Two feet carry the left end of a chest freezer. This part ties them to the cabinet's thin underside.

Datum: the middle of the cabinet's depth, on a line 35 mm in from its left side.

- Cabinet: 610 mm deep. Two 4.2 mm screws go up into nuts in its underside at ±288 mm.
- Feet: 38 mm across at most, 34 mm at the top, each held from below by one 4.8 mm tapping screw at ±245 mm.
- Load: freezer and food weigh about 186 kg, so about 460 N a foot. Assume that the cabinet may bear only near the end screws.
- Damp garage floors.
- One per freezer, 100,000 a year.

The foot stands 43 mm inside the end screw, so the worst bending is 460 N × 43 mm = 20 Nm. A flat strip 60 mm wide and 1.5 mm thick would see almost 900 MPa. With both long edges turned down to 12.75 mm overall, the same sheet sees about 150 MPa. That settles the channel.

It is 1.5 mm galvanised steel for the damp, made in a progressive die. The width of 60 mm leaves 57 mm between the legs, so the foot fits between them and its top bears on the flat web. The length is 592 mm, 9 mm short of the cabinet at each end.

The cabinet screws pass through 4.5 mm holes. The foot screws cut their thread in 3.8 mm pilots.

The part in CadQuery (millimetres):

```python
"""Foot rail, drawn in its place under the cabinet.

x = 0 is the middle of the cabinet's length, 630 mm to the right of the brief's datum line;
z = 0 is the floor, 50 mm below the cabinet's underside.
"""

import cadquery as cq

Y = 305
BASE = 50
PLATE = 1.5
RAIL_W = 60
FOOT_X = 630
FOOT_Y = 245
RAIL_Z, RAIL_SCREW_Y = BASE - PLATE, Y - 17
RAIL_SCREWS = [(-FOOT_X, s * RAIL_SCREW_Y) for s in (-1, 1)]
FEET = [(-FOOT_X, j * FOOT_Y) for j in (-1, 1)]
PILOT = {2.9: 2.3, 4.2: 3.3, 4.8: 3.8}  # for tapping screws
CLEAR = {2.9: 3.2, 4: 4.5, 4.2: 4.5, 4.8: 5.2, 5: 5.5}


def channel(centre, width):
    """Sheet channel, open downwards, bent with an inner radius of one plate thickness."""
    length = 2 * (Y - 9)
    bottom = RAIL_Z + PLATE / 2 - 12
    floor = cq.Workplane("XY", origin=(centre, 0, bottom))
    outside = (
        floor.box(width, length, BASE - bottom, centered=(True, True, False))
        .edges("|Y and >Z")
        .fillet(2 * PLATE)
    )
    inside = (
        floor.box(width - 2 * PLATE, length, RAIL_Z - bottom, centered=(True, True, False))
        .edges("|Y and >Z")
        .fillet(PLATE)
    )
    return outside.cut(inside)


rail = channel(-FOOT_X, RAIL_W)
for places, d in (RAIL_SCREWS, CLEAR[4.2]), (FEET, PILOT[4.8]):
    rail = rail.copyWorkplane(cq.Workplane("XY", origin=(0, 0, BASE))).pushPoints(places).hole(d)

result = rail
```
